- Chamber and frame of a twin-rotor vacuum booster; 800 a year.
- Datum: chamber centre; x along shafts, z up; mm.
- Rotors: diameter 162.64, axes y ±51, tip gap 0.18.
- End plates at x ±150: M8 at radius 104 from the nearer shaft, every 30° from 15°, and at y ±26, z ±104; 10 mm dowels at y ±156.
- Inlet, z 136: flange 225, bore 153, eight M10 on 200. Outlet, z −136: 165, 102, eight M8 on 145.
- Feet, 45° seats, x ±110: M10 at y ±121.4, z −102.2; 5 mm pins at y ±133, z −90.5.
- M12 eye bolts, 45° up: x −111, y ±120.6, z 106.4.
- G1/4 gauge: (122, −48, 116.5).
- R1/8 pipe union, 22.5° up: (140, 158.2, 44.4), leading to end face at y 144.3, z 38.7.
- Vacuum inside; lines load inlet with 2,400 N and outlet with 1,800 N, both downward; pump 149 kg dry, 156 kg with oil.

The bores must hold a 0.18 mm gap while the same body carries lines, feet and end plates, so I make it one stiff iron casting. It is sand cast on its side with the mould parted at y = 0, and one core forms the gas rooms. Bores, end faces and ports are then machined in one set-up.

The barrel wall is 8.5 mm, with hoop ribs at x = 0 and ±67 and end flanges 20 mm thick. Above and below run plenums 104 mm wide inside, which open into both bores through throats 88 mm wide. Their flat roofs are 9 mm thick. One bar bends them to about 0.1 × 104² / (2 × 9²) = 7 MPa, which is little for iron.

Foot and eye bolt seats are slanted pads that run into the end flanges, so their loads go straight into the stiffest sections. The pipe union gets a flat 2 mm deep, milled across the end flange. Port rims and pads have their edges broken 0.4 mm.

The part in build123d (millimetres):

```python
"""Stator."""

from contextlib import suppress
from math import copysign, cos, radians, sin, sqrt, tan
from build123d import *

CENTRES = 102
PITCH_R = CENTRES / 2
DRAFT = tan(radians(1))
EDGE_BREAK = 0.4  # on the castings' cut edges that a hand meets
M8 = (8, 1.25)
M10 = (10, 1.5)
M12 = (12, 1.75)
G1_8 = (9.73, 0.907)
G1_4 = (13.16, 1.337)
STATOR_END_AT = 150
STATOR_FLANGE_AT = 130
STATOR_FLANGE_R = 118
BARREL_R = 90
BORE_R = 81.5
RIB_PITCH, RIB_TIP, RIB_DRAFT = 67, 7, tan(radians(1.5))
ROOT_R, BLEND_R, EDGE_R = 5, 3, 2.5
PLENUM_HALF = 61
THROAT_HALF, PLENUM_WALL, PLENUM_END_AT = 44, 9, 128
PORT_HEIGHT = 136
INLET_OD, INLET_BORE, INLET_BOLTS, INLET_T, INLET_NECK = 225, 153, 200, 18, 177  # ISO-F160
OUTLET_OD, OUTLET_BORE, OUTLET_BOLTS, OUTLET_T = 165, 102, 145, 13  # ISO-F100
EYE_AT, EYE_PAD_R, EYE_SHIFT, EYE_PAD_HALF = 111, 124.5, 26, 18
EYE_SHANK = 18
GAUGE_AT, GAUGE_Y, GAUGE_SEAT = 122, -48, 116.5
DOWEL_D = 10
DOWEL_Y = 156
DOWEL_BOSS_R, DOWEL_BOSS_AT, LOW_BOSS_AT, LOCATOR_D, LOCATOR_AT = 9, 117, 122, 18, 140.5
GAUGE_SPOT, GAUGE_DEPTH, FOOT_PIN, FOOT_PIN_DEPTH = 21, 14, 5, 11
DATE_PAD_D, DATE_PAD_TURN, DATE_PAD_HEIGHT = 10, -73, 99
PAD_STOCK = 2  # skimmed off the cast pads and bosses
FOOT_AT = 110
FOOT_WIDTH = 53
FOOT_PAD_R, FOOT_TOP_SHIFT, FOOT_PIN_SHIFT, FOOT_BOLT_SHIFT = 122, -9, 6, 22.5
RIM_R = 140
HEAD_SCREW_R = 104
HEAD_THREAD = 12
HEAD_SCREW_PITCH = 52  # along the straight sides
MOUTH_D = 5
PIPE_TILT = 22.5
STUD_BORE = 6
UNION_AT, UNION_R, UNION_FLAT, UNION_CROSSING = 140, STATOR_FLANGE_R - PAD_STOCK, 46, 15
UP = (Align.CENTER, Align.CENTER, Align.MIN)
DOWN = (Align.CENTER, Align.CENTER, Align.MAX)
FLIP = Rot(180, 0, 0)


def facing(point, normal, x_dir=None):
    """A place on a face, z along the outward normal."""
    return Plane(point, x_dir=x_dir, z_dir=normal).location


def on_oval(radius, angle):
    """The point at that radius and angle from the nearer shaft."""
    side = 1 if cos(radians(angle)) > 0 else -1
    return side * PITCH_R + radius * cos(radians(angle)), radius * sin(radians(angle))


def slanted(radius, shift, up=1):
    """(y, z) on a pad at 45 degrees from the rear shaft; shift runs toward the pump's middle plane."""
    return PITCH_R + (radius - shift) / sqrt(2), up * (radius + shift) / sqrt(2)


def ring_of(radius, count, start=0):
    return [Rot(0, 0, start + 360 * k / count) * Pos(radius, 0, 0) for k in range(count)]


HALF_TURNS = [Rot(0, 0, 0), Rot(0, 0, 180)]
STATOR_ENDS = [facing((0, 0, 0), (s, 0, 0), (0, s, 0)) for s in (1, -1)]
INLET_FACE, OUTLET_FACE = Pos(0, 0, PORT_HEIGHT), Pos(0, 0, -PORT_HEIGHT) * FLIP
INLET_HOLES = [INLET_FACE * p for p in ring_of(INLET_BOLTS / 2, 8, 22.5)]
OUTLET_HOLES = [OUTLET_FACE * p for p in ring_of(OUTLET_BOLTS / 2, 8, 22.5)]
FOOT_PLACES = [turn * Pos(x, 0, 0) for turn in HALF_TURNS for x in (-FOOT_AT, FOOT_AT)]
FOOT_BOLTS = [p * facing((0, *slanted(FOOT_PAD_R, FOOT_BOLT_SHIFT, -1)), (0, 1, -1), (1, 0, 0)) for p in FOOT_PLACES]
FOOT_PINS = [p * facing((0, *slanted(FOOT_PAD_R, FOOT_PIN_SHIFT, -1)), (0, 1, -1), (1, 0, 0)) for p in FOOT_PLACES]
EYE_PLACES = [Pos(-EYE_AT, 0, 0) * turn * facing((0, *slanted(EYE_PAD_R, EYE_SHIFT)), (0, 1, 1), (0, 1, -1)) for turn in HALF_TURNS]
GAUGE_PORT = Pos(GAUGE_AT, GAUGE_Y, GAUGE_SEAT)
PIPE_PLANE = Pos(0, PITCH_R, 0) * Rot(PIPE_TILT, 0, 0)
UNION_PORT = PIPE_PLANE * facing((UNION_AT, UNION_R, 0), (0, 1, 0), (0, 0, 1))
SHAFTS = [Pos(-PITCH_R, 0), Pos(PITCH_R, 0)]
HEAD_SCREWS = [Pos(*on_oval(HEAD_SCREW_R, 15 + 30 * k)) for k in range(12)] + [Pos(x * HEAD_SCREW_PITCH / 2, y * HEAD_SCREW_R) for x in (-1, 1) for y in (-1, 1)]
DOWELS = [Pos(-DOWEL_Y, 0), Pos(DOWEL_Y, 0)]
UNION_MOUTH = Pos(*on_oval(UNION_R - UNION_CROSSING, PIPE_TILT))
UNION_WAY = (UNION_PORT, 0, G1_8, 10, STUD_BORE, UNION_CROSSING + 4)
STATOR_FACES = [end * Pos(0, 0, STATOR_END_AT) for end in STATOR_ENDS]
STATOR_THREADS = [*[([face * p for p in HEAD_SCREWS], M8, HEAD_THREAD) for face in STATOR_FACES],
                  (INLET_HOLES, M10, 15), (OUTLET_HOLES, M8, 14), (FOOT_BOLTS, M10, 19), (EYE_PLACES, M12, EYE_SHANK + 3)]


def outline(points, plane=Plane.XY):
    """A closed sketch; a third number rounds that corner."""
    with BuildSketch(plane) as sketch:
        Polygon(*[p[:2] for p in points], align=None)
        for p in points:
            if len(p) > 2:
                fillet(sketch.vertices().sort_by_distance((p[0], p[1], 0))[0], p[2])
    return sketch.sketch


def turned(points, mode=Mode.ADD):
    """Revolves an (r, z) section about z."""
    revolve(outline(points, Plane.XZ), Axis.Z, mode=mode)


def apart_from(body, axis):
    """All edges but those of the face that lies furthest along the axis."""
    spared = body.faces().sort_by(axis)[-1].edges()
    return [edge for edge in body.edges() if edge not in spared]


def blend(edges, radius):
    """A cast fillet along a run of edges, rolled from the longest edge at which it can start."""
    for first in edges.sort_by(SortBy.LENGTH, reverse=True):
        with suppress(ValueError):
            return fillet([first, *edges], radius)
    raise ValueError(f"no room for a blend of R{radius}")


def rims(body, *places):
    """The outline of each machined face that lies in the plane of one of the places."""
    flats = body.faces().filter_by(GeomType.PLANE)
    return ShapeList(edge for plane in map(Plane, places) for face in flats.filter_by(plane) if plane.contains(face.center(), 0.001) for edge in face.outer_wire().edges())


def boss(radius, tail, height, edge, draft=3):
    """A drafted D-shaped boss under z = 0. Its tail runs along -x, toward the parting, and widens and rises that way."""
    with BuildPart() as body:
        for z, r in ((0, radius), (-height, radius + height * tan(radians(draft)))):
            side = Vector(r, 0).rotate(Axis.Z, 88)
            end = side.Y + (tail + side.X) * tan(radians(2))
            with BuildSketch(Rot(0, 1.5, 0) * Pos(0, 0, z)):
                with BuildLine():
                    ThreePointArc((side.X, -side.Y), (r, 0), side)
                    Polyline(side, (-tail, end), (-tail, -end), (side.X, -side.Y))
                make_face()
        loft(ruled=True)
        fillet(body.faces().sort_by(Axis.Z)[-1].edges().sort_by(Axis.X)[1:], edge)
    return body.part


def drilled(places, d, depth):
    with Locations(*places):
        Cylinder(d / 2, depth, align=DOWN, mode=Mode.SUBTRACT)


def spot_faced(places, d, height=12):
    with Locations(*places):
        Cylinder(d / 2, height, align=UP, mode=Mode.SUBTRACT)


def tapped(places, thread, depth):
    """A blind thread; the core hole runs three pitches further."""
    d, pitch = thread
    core, floor = round(d - pitch, 1) / 2, -depth - 3 * pitch
    with BuildPart(mode=Mode.PRIVATE) as hole:
        turned([(0, 0), (d / 2, 0), (d / 2, -depth), (core, -depth), (core, floor), (0, floor)])
    with Locations(*places):
        add(hole.part, mode=Mode.SUBTRACT)


def passage(place, spot, size, thread_depth, d, depth):
    if spot:
        spot_faced([place], spot, RIM_R - STATOR_FLANGE_R)
    tapped([place], size, thread_depth)
    drilled([place], d, depth)


STATOR_SIDE = PITCH_R + STATOR_FLANGE_R
EAVES = on_oval(STATOR_FLANGE_R, 89)
EYE_PAD = (EYE_AT + 2, EYE_PAD_HALF + 2, EYE_PAD_R, EYE_SHIFT - EYE_PAD_HALF, 45)
FOOT_PAD = (FOOT_AT, FOOT_WIDTH / 2 - 1, FOOT_PAD_R, FOOT_TOP_SHIFT - 6, -20)


def stator_hull():
    """A quarter of the oval over the ribs, with a drafted roof, and both port flanges blended into it."""
    y, z = EAVES
    ports = [(0, PORT_HEIGHT), (INLET_OD / 2, PORT_HEIGHT), (INLET_OD / 2, 0), (OUTLET_OD / 2, 0), (OUTLET_OD / 2, -PORT_HEIGHT), (0, -PORT_HEIGHT)]
    with BuildPart() as hull:
        with BuildSketch(Plane.YZ):
            with BuildLine():
                Polyline((y, z), (0, z + y * DRAFT), (0, -z - y * DRAFT), (y, -z))
                ThreePointArc((y, z), (STATOR_SIDE, 0), (y, -z))
            make_face()
        extrude(amount=STATOR_END_AT, dir=(1, 0, 0))
        revolve(outline(ports, Plane.XZ), Axis.Z, 90)
        blend(hull.new_edges.filter_by(GeomType.LINE, reverse=True), BLEND_R)
    return hull.part


def bay_plan(x0, x1):
    """The room between two rib tips; it narrows toward the parting."""
    return outline([(x + side * (STATOR_SIDE - y) * RIB_DRAFT, y) for x, side in ((x0, 1), (x1, -1)) for y in (0, 2 * RIM_R)[::side]])


def stator_bay(x0, x1, wall, floor, rise):
    """The hollow between two ribs, down to barrel, plenums and inlet neck. Its ceiling is the back of the inlet flange."""
    far = STATOR_SIDE + 4 * ROOT_R
    with BuildPart() as bay:
        with BuildSketch(Plane.YZ):
            add(outline([(PLENUM_HALF, -floor), (far, -floor - far * DRAFT), (far, RIM_R), (wall, RIM_R)]))
            with Locations(SHAFTS[1] * HALF_TURNS[1]):
                Circle(BARREL_R, mode=Mode.SUBTRACT)
        extrude(amount=STATOR_END_AT, dir=(1, 0, 0))
        extrude(bay_plan(x0, x1), amount=2 * RIM_R, both=True, mode=Mode.INTERSECT)
        split(bisect_by=Plane((RIB_PITCH, INLET_NECK / 2, PORT_HEIGHT - INLET_T), z_dir=(-tan(radians(rise)), -DRAFT, 1)), keep=Keep.BOTTOM)
        Cylinder(INLET_NECK / 2, RIM_R, align=UP, mode=Mode.SUBTRACT)
        fillet(apart_from(bay, Axis.Y), ROOT_R)
    return bay.part


def pad_block(pad, inset=0.0):
    """All that lies inboard of a pad's outer side and beyond its inner end."""
    at, half, radius, shift, slope = pad
    y, z = slanted(radius + PAD_STOCK, shift + inset, copysign(1, slope))
    (near, far), top = [(u, z + (u - y) * tan(radians(slope))) for u in (PITCH_R, y + 15)], copysign(2 * RIM_R, slope)
    with BuildPart() as body:
        extrude(outline([near, (*far, 2 * ROOT_R), (far[0], top), (PITCH_R, top)], Plane.YZ), amount=STATOR_END_AT, dir=(1, 0, 0))
        split(bisect_by=Plane((at - half + inset, y, 0), z_dir=(1, -DRAFT, 0)))
        fillet(body.edges().sort_by_distance((at - half, y, z))[0], BLEND_R)
    return body.part


def end_bay(pads, boss_at):
    """The hollow beside an end flange, round the dowel boss and the pads."""
    with BuildPart() as bay:
        add(stator_bay(RIB_PITCH + RIB_TIP / 2, STATOR_FLANGE_AT, PLENUM_HALF, RIM_R, 3))
        with Locations(STATOR_ENDS[0] * Pos(DOWEL_Y, 0, boss_at) * FLIP):
            add(boss(DOWEL_BOSS_R, 25, 20, BLEND_R, draft=12), mode=Mode.SUBTRACT)
        blend(bay.new_edges, ROOT_R - 1)
        for pad in pads:
            add(pad_block(pad, 0.3), mode=Mode.SUBTRACT)
            blend(bay.new_edges, ROOT_R - 1)
    return bay.part


def stator_pad(pad, skimmed):
    """A pad that stands out of the oval and runs into the end flange, as cast or skimmed to its seat."""
    at, half, radius, shift, slope = pad
    up, rim, end = copysign(1, slope), STATOR_FLANGE_R - 0.4, at + half
    section = [(BORE_R, -end), (RIM_R, -end), (RIM_R, 0), (rim, 0, BLEND_R), (rim, ROOT_R), (BORE_R, ROOT_R)]
    axle = Plane((end, PITCH_R, 0), x_dir=Vector(0, 1).rotate(Axis.Z, 1), z_dir=(0, 0, -1))
    with BuildPart() as body:
        add(pad_block(pad))
        revolve(outline(section, axle), Axis(axle.origin, axle.y_dir * up), 88, mode=Mode.INTERSECT)
        fillet(body.edges().sort_by_distance((end - 2, *slanted(RIM_R - 10, shift, up)))[0], EDGE_R)
        split(bisect_by=Plane((0, PITCH_R, up * (rim + 0.2)), z_dir=(0, DRAFT, up)), keep=Keep.BOTTOM)
        fillet(body.edges().sort_by_distance((at - half, PITCH_R + 20, up * RIM_R))[0], EDGE_R)
        split(bisect_by=Plane((0, *slanted(radius + (0 if skimmed else PAD_STOCK), 0, up)), z_dir=(0, 1, up)), keep=Keep.BOTTOM)
    return body.part


def stator_outside(skimmed=True):
    """The stator casting, solid. Three of its four corners have a pad for an eye bolt."""
    with BuildPart() as ribbed:
        add(stator_hull())
        add(stator_bay(RIB_TIP / 2, RIB_PITCH - RIB_TIP / 2, PITCH_R, PORT_HEIGHT - OUTLET_T, 0), mode=Mode.SUBTRACT)
        blend(ribbed.new_edges, EDGE_R)
    corners = []
    for pads, boss_at in (([FOOT_PAD], LOW_BOSS_AT), ([FOOT_PAD, EYE_PAD], DOWEL_BOSS_AT)):
        with BuildPart() as corner:
            add(ribbed.part)
            add(end_bay(pads, boss_at), mode=Mode.SUBTRACT)
            blend(corner.new_edges, EDGE_R)
            add([stator_pad(pad, skimmed) for pad in pads])
            if EYE_PAD in pads:
                with Locations(facing((LOCATOR_AT, STATOR_SIDE + 0.5, 0), (0, 1, 0))):  # locating spot for the first cut
                    Cone(LOCATOR_D / 2, LOCATOR_D / 2 - 0.5, 2 * EDGE_R, align=DOWN)
        corners.append(corner.part)
    plain, padded = corners
    with BuildPart() as body:
        add([padded, padded.mirror(Plane.YZ), padded.mirror(Plane.YZ).mirror(Plane.XZ), plain.mirror(Plane.XZ)])
        with Locations(Rot(0, 0, DATE_PAD_TURN) * facing((INLET_NECK / 2 + 1, 0, DATE_PAD_HEIGHT), (1, 0, 0))):  # the foundry's date pad on the inlet neck
            Cone(DATE_PAD_D / 2 + 1.5, DATE_PAD_D / 2, 2, align=DOWN)
    return body.part


def stator_room(stock=0):
    """Both bores, the plenums and the two ports."""
    inner, roof = PLENUM_HALF - PLENUM_WALL, STATOR_FLANGE_R - PLENUM_WALL
    with BuildPart() as room:
        with BuildSketch(Plane.YZ):
            with Locations(*SHAFTS):
                Circle(BORE_R - stock)
        extrude(amount=STATOR_END_AT, both=True)
        side = [(THROAT_HALF, BARREL_R, 3), (inner, BARREL_R, 4), (inner, roof, 4)]
        half = [(y, -z, r) for y, z, r in reversed(side)] + side
        with BuildPart() as plenums:
            extrude(outline(half + [(-y, -z, r) for y, z, r in half], Plane.YZ), amount=PLENUM_END_AT, both=True)
            fillet(plenums.edges().filter_by(Axis.X, reverse=True), 3)
        neck, floor = INLET_BORE / 2 - stock, BARREL_R + stock
        turned([(0, floor), (neck, floor, BLEND_R) if stock else (neck, floor), (neck, PORT_HEIGHT), (0, PORT_HEIGHT)])
        with Locations((0, 0, -roof + 5)):
            Cylinder(OUTLET_BORE / 2 - stock, PORT_HEIGHT - roof + 5, align=DOWN)
    return room.part


with BuildPart() as stator:
    add(stator_outside())
    chamfer(rims(stator, INLET_FACE, OUTLET_FACE, *FOOT_BOLTS[::2], *EYE_PLACES), EDGE_BREAK)
    add(stator_room(), mode=Mode.SUBTRACT)
    for places, size, depth in STATOR_THREADS:
        tapped(places, size, depth)
    drilled([face * p for face in STATOR_FACES for p in DOWELS], DOWEL_D, STATOR_END_AT - DOWEL_BOSS_AT + 1)
    drilled(FOOT_PINS, FOOT_PIN, FOOT_PIN_DEPTH)
    spot_faced([GAUGE_PORT], GAUGE_SPOT, 2)
    drilled([GAUGE_PORT], G1_4[0], GAUGE_DEPTH)
    # flat and port for the pipe union, and the way on to the end face at x = 150
    with Locations(UNION_PORT):
        Box(UNION_FLAT, UNION_FLAT, 2 * PAD_STOCK, align=UP, mode=Mode.SUBTRACT)
    passage(*UNION_WAY)
    drilled([STATOR_FACES[0] * UNION_MOUTH], MOUTH_D, STATOR_END_AT - UNION_AT)

result = stator.part
```
